On the back of a walking exoskeleton a 2.4 kg battery must slide in from above, one way round only, stay in while the wearer walks, and come out without tools; 20 holders are needed a year. Heights count from the pack's foot, sideways distances from its middle. The pack is 60 mm deep, 190 wide and 240 high, with upright edges of 8 mm radius. Its front has a keyway 3 mm deep and 6 wide, 14 mm off the middle and 107 high. Its rear has a recess 2 mm deep and 32 wide, from 100 to 110. A cable leaves one side at 135. In front stands a 10 mm plate with 5.5 mm holes at 30 mm to either side, at heights 45 and 88. Belts 2 mm thick cross its rear face below 26 and from 106 to 144. The pack gets warm.

Key, catch and pocket in one piece, at 20 a year, point to printed PA12, which is also tough enough for a spring.

The pocket leaves 0.3 mm before and behind the pack and is 115 mm deep, with a mouth that flares by 3 mm to 121 mm. That ends below the cable. Sideways, 0.3 mm is too little for a print: at the usual ±0.3 % a 190.6 mm pocket may come out 0.57 mm narrower, which leaves 0.03 mm for the pack's own tolerance, and the pack may jam. So the pocket is 191.6 mm wide, 0.8 mm a side, which leaves 1.03 mm even in a narrow print. Walls are 2.5 mm. A 3 mm rib fits the keyway, so a reversed pack won't go down.

Two pads hold the pocket 6 mm off the plate. They span heights 30 to 102, between the belts, which pass freely. Each has two 6 mm holes for M5 inserts.

The catch is a tongue 30 mm wide, 3.5 thick and 55 long, cut free at its sides. Its barb enters the recess by 1.5 mm; a flat underside stops the pack from rising, and a slope above lets it in. A finger frees it at the lip with about 7 N. Four windows of 40 x 75 mm let the pack's heat out.

The model, in CadQuery:

```python
"""Battery cradle. A keyed pocket with a flared mouth, whose sprung tongue catches the battery"""

import cadquery as cq

CRADLE_SCREWS = [(y, z) for y in (-30, 30) for z in (215, 258)]
BATTERY_W = 190
BATTERY_T = 60
BATTERY_Z = 170
CRADLE_H, CRADLE_WALL, CRADLE_RIB, CRADLE_PLAY, LATCH_W, LATCH_Z, BARB, LATCH_LIP = 115, 2.5, 8.5, 0.3, 30, 100, 1.5, 8
LATCH_T, LATCH_L, CRADLE_FLARE, CRADLE_RIB_Z = 3.5, 55, 3, (200, 272)  # the pads lie between the belts; CRADLE_RIB_Z and CRADLE_SCREWS count from BATTERY_Z below the pack's foot, the model's origin
CRADLE_SIDE_PLAY = 0.8  # at either side of the pack, where a print may come out 0.57 mm narrower in all
PACK_KEY = (3, 4, 105)
PACK_KEY_Y = 14
CRADLE_WINDOW, CRADLE_WINDOW_Y = (40, 75), 62


def plate_outline(width, height, corner):
    return cq.Sketch().rect(width, height).vertices().fillet(corner).reset()


room = (BATTERY_T + 2 * CRADLE_PLAY, BATTERY_W + 2 * CRADLE_SIDE_PLAY)
back, front, mouth = room[0] / 2, -room[0] / 2 - CRADLE_RIB, CRADLE_H + 2 * CRADLE_FLARE


def section(z, wider):
    outline = plate_outline(room[0] + 2 * wider, room[1] + 2 * wider, 8 + wider)
    return outline.moved(cq.Location(cq.Vector(0, 0, z)))


cradle = cq.Workplane("XY").placeSketch(section(-CRADLE_WALL, CRADLE_WALL)).extrude(CRADLE_H + CRADLE_WALL)
cradle = cradle.union(
    cq.Workplane("XY")
    .placeSketch(section(CRADLE_H, CRADLE_WALL), section(mouth, CRADLE_WALL + CRADLE_FLARE))
    .loft(ruled=True)
)
ribs = (
    cq.Workplane("XY", origin=(front, 0, CRADLE_RIB_Z[0] - BATTERY_Z))
    .pushPoints([(0, y) for y, _ in CRADLE_SCREWS[::2]])
    .box(CRADLE_RIB, 16, CRADLE_RIB_Z[1] - CRADLE_RIB_Z[0], centered=(False, True, False))
)
cradle = cradle.union(ribs)
cradle = cradle.cut(cq.Workplane("XY").placeSketch(section(0, 0)).extrude(CRADLE_H))
cradle = cradle.cut(
    cq.Workplane("XY")
    .placeSketch(section(CRADLE_H, 0), section(mouth, CRADLE_FLARE))
    .loft(ruled=True)
)

deep, wide, high = PACK_KEY
key = (
    cq.Workplane("XZ", origin=(0, PACK_KEY_Y, 0))
    .polyline([(-back, 0), (deep - back, 0), (deep - back, high - deep), (-back, high)])
    .close()
    .extrude(wide / 2, both=True)
)
cradle = cradle.union(key)

# windows that cool the pack
windows = (
    cq.Workplane("YZ")
    .pushPoints([(way * CRADLE_WINDOW_Y, CRADLE_H / 2) for way in (-1, 1)])
    .rect(*CRADLE_WINDOW)
    .extrude(BATTERY_T, both=True)
    .edges("|X")
    .fillet(8)
)
cradle = cradle.cut(windows)
cradle = cradle.cut(
    cq.Workplane("XY", origin=(back, 0, CRADLE_H - LATCH_L))
    .box(BATTERY_T / 2, LATCH_W + 4, CRADLE_H, centered=(True, True, False))
)

# the tongue; a finger pulls its lip back with 7 N to free the battery
tongue = (
    cq.Workplane("XZ", origin=(back, 0, CRADLE_H))
    .polyline([(0, 0), (0, -LATCH_L - LATCH_LIP), (CRADLE_WALL, -LATCH_L - LATCH_LIP), (LATCH_T, -LATCH_L), (LATCH_T, 0),
               (LATCH_T + LATCH_LIP, 1.5 * LATCH_LIP), (LATCH_LIP, 1.5 * LATCH_LIP)])
    .close()
    .extrude(LATCH_W / 2, both=True)
)
barb = (
    cq.Workplane("XZ")
    .polyline([(back, LATCH_Z + 0.6), (back, LATCH_Z + 8), (back - CRADLE_PLAY - BARB, LATCH_Z + 2), (back - CRADLE_PLAY - BARB, LATCH_Z + 0.6)])
    .close()
    .extrude(LATCH_W / 2, both=True)
)
cradle = cradle.union(tongue.union(barb))

screws = (
    cq.Workplane("YZ", origin=(front, 0, 0))
    .pushPoints([(y, z - BATTERY_Z) for y, z in CRADLE_SCREWS])
    .circle(6 / 2)
    .extrude(CRADLE_RIB)
)
result = cradle.cut(screws)
```
